An oil tank breathes through a rubber bladder whose inside is open to the air. The bladder's lip has to be held oil-tight against the tank's rear wall from within the bladder.

- Lip: nitrile, 1.1 mm thick, around a mouth of 23 x 13 mm with corners of 4 mm radius. It should be squeezed to about 0.9 mm.
- Room in the bladder: 27.8 x 24.8 mm with corners of 6.9 mm radius, 28.8 mm deep; the mouth lies 3.5 mm off the middle of the 24.8. The part goes in through the stretched mouth.
- Two 3 mm tapping screws come through the wall, 12 mm apart on the mouth's long axis. They reach 8.5 mm past the wall's inner face, and their points must not touch the rubber.
- A 2.5 mm air hole in the wall, midway between the screws, must stay open to the bladder.
- Temperature up to 80 °C; pressure across the lip is slight.
- 3,000 a year.

This is a clamping plate and two nuts in one, so I mould it in PA6-GF30, which takes tapping screws directly and stands the warm oil next door.

The plate is 27 x 17 mm. That covers the lip by 2 mm on every side of the mouth and just fits the bladder's 27.8 mm. Its corners have a 6 mm radius, which helps it through the stretched rubber. It is 3 mm thick, with 1 degree of draft.

Two bosses stand 9 mm from the clamping face, 12 mm apart. The screws enter the part by 8.5 mm, 0.9 in the pads described below and 7.6 in the bosses, so the points stay 1.4 mm inside. The pilot holes are cored, 2.3 mm at the wall and about 2.5 at the far end, and need no drilling. A 2.5 mm hole in the middle lines up with the one in the wall and lets the air through.

A flat clamping face would bear on rubber alone, and nothing would stop the squeeze at 0.9 mm: a sixth of a turn more on the screws would take the lip down to about 0.7 mm. So the clamping face has a round pad at each pilot hole, 6.6 mm across and 0.9 mm high, with the hole carried on through it. The pads meet the wall inside the mouth, 2.2 mm clear of the lip, and set the squeeze.

The model, in CadQuery:

```python
"""Bladder nut. Draws the bladder's lip against the case; its middle hole lets the air in."""

import cadquery as cq

BLADDER_NUT, BLADDER_SCREW_Y, BLADDER_VENT_D = (27, 17, 3), 6, 2.5
LIP_SQUEEZED = 0.9  # the pads' height: they meet the wall and set the lip's squeeze

outline = cq.Sketch().rect(*BLADDER_NUT[:2]).vertices().fillet(6)
screws = cq.Workplane("XY").pushPoints([(-BLADDER_SCREW_Y, 0), (BLADDER_SCREW_Y, 0)])
posts = screws.eachpoint(lambda loc: cq.Solid.makeCone(3.3, 3.1, 9).moved(loc))
pads = screws.eachpoint(lambda loc: cq.Solid.makeCone(3.28, 3.3, LIP_SQUEEZED, cq.Vector(0, 0, -LIP_SQUEEZED)).moved(loc))
bores = screws.eachpoint(lambda loc: cq.Solid.makeCone(1.15, 1.27, 9 + LIP_SQUEEZED, cq.Vector(0, 0, -LIP_SQUEEZED)).moved(loc))

nut = (
    cq.Workplane("XY")
    .placeSketch(outline)
    .extrude(BLADDER_NUT[2], taper=1)
    .union(posts)
    .union(pads)
    .cut(bores)
    .faces("<Z")
    .workplane(origin=(0, 0, 0))
    .hole(BLADDER_VENT_D)
)

result = nut
```
